To set the zero of the tool axis, a gauge cartridge has to point level at a notch on the turning tool flange. We need something to hold it under the wrist.

Datums are the tool axis and the wrist's flat underside. The notch's tip passes at 126 mm radius, 43 mm below the underside. The cartridge screws in with an M8 thread, 9 mm long, behind a 17 mm hexagon. From the hexagon's seat its 6.6 mm stem reaches 48 mm toward the axis, and it must end 2 mm short of the notch.

You can fix to the underside from 126 to 177 mm radius, over a width of 46 mm; there is 22 mm of metal above it. The gripper turns below, so stay within 60 mm of the underside. Loads are only a fitter's spanner and the odd knock. One a robot, 300 a year.

The cartridge's seat must lie at 126 + 2 + 48 = 176 mm radius. A 40 mm square bar with its outer face there reaches in to 136 mm, which keeps 10 mm clear of the notch and stays on the wrist's flat.

So the part is a piece of 6061-T6 square bar, sawn 54 mm long, drilled and tapped. It ends 6 mm above the gripper's limit. Solid bar is stiff under a spanner, and the only accurate feature is one hole.

That hole runs level through the block, 43 mm from the top face: 6.8 mm for the stem, tapped M8 for the first 12 mm.

Two M6 screws come up from below, 12 mm either side of the middle, so they pass the stem. Their heads sit in counterbores 12 mm across and 14 mm deep, out of the gripper's way. That leaves 40 mm under the heads, and a 50 mm screw gets 10 mm of thread in the wrist.

The model, in FreeCAD:

```python
"""Gauge block. Hangs under the wrist and points the cartridge of A6, the tool axis, at the tool flange's rim.

Drawn upside down: z = 0 is the face on the wrist's underside, z points down, and the tool axis stands at x = 156.
"""

import FreeCAD as App
import Part
from FreeCAD import Vector

PITCH = {2.5: 0.45, 3: 0.5, 4: 0.7, 5: 0.8, 6: 1, 8: 1.25, 10: 1.5, 12: 1.75, 16: 2, 24: 3}
CLEAR = {2.5: 2.7, 3: 3.2, 4: 4.5, 5: 5.5, 6: 6.6, 8: 9, 10: 11, 12: 13.5, 16: 17.5, 24: 26}
HEAD = {2.5: 4.5, 3: 5.5, 4: 7, 5: 8.5, 6: 10, 8: 13, 10: 16, 12: 18, 16: 24}
WRIST_DOWN = 250
A6_CASE = 190
TOOL_FLANGE_THICK = 26
TOOL_STEP = 8
GAUGE_BLOCK, GAUGE_BLOCK_SCREWS = (40, 40, 54), [(0, -12), (0, 12)]


def sunk(spots, m, thick, grip):
    """Counterbored holes for socket screws."""
    cutters = []
    for x, y in spots:
        cutters.append(Part.makeCylinder(CLEAR[m] / 2, thick, Vector(x, y, 0)))
        cutters.append(Part.makeCylinder((HEAD[m] + 2) / 2, thick - grip, Vector(x, y, grip)))
    return cutters


def gauge_hole(origin, through):
    """The cartridge's thread, and the way for its stem."""
    inward = Vector(1, 0, 0)
    pilot_d = round(8 - PITCH[8], 1)
    return [Part.makeCylinder(pilot_d / 2, through, origin, inward), Part.makeCylinder(8 / 2, 12, origin, inward)]


A6_NOTCH_Z = (TOOL_STEP + TOOL_FLANGE_THICK) / 2
A6_GAUGE = Vector(-GAUGE_BLOCK[0] / 2, 0, WRIST_DOWN - A6_CASE - A6_NOTCH_Z)
GAUGE_BLOCK_HOLES = [*sunk(GAUGE_BLOCK_SCREWS, 6, GAUGE_BLOCK[2], 40), *gauge_hole(A6_GAUGE, GAUGE_BLOCK[0])]


def bar(long, wide, thick, holes):
    block = Part.makeBox(long, wide, thick, Vector(-long / 2, -wide / 2, 0))
    for hole in holes:
        block = block.cut(hole)
    return block.removeSplitter()


result = bar(*GAUGE_BLOCK, GAUGE_BLOCK_HOLES)
Part.show(result)
```
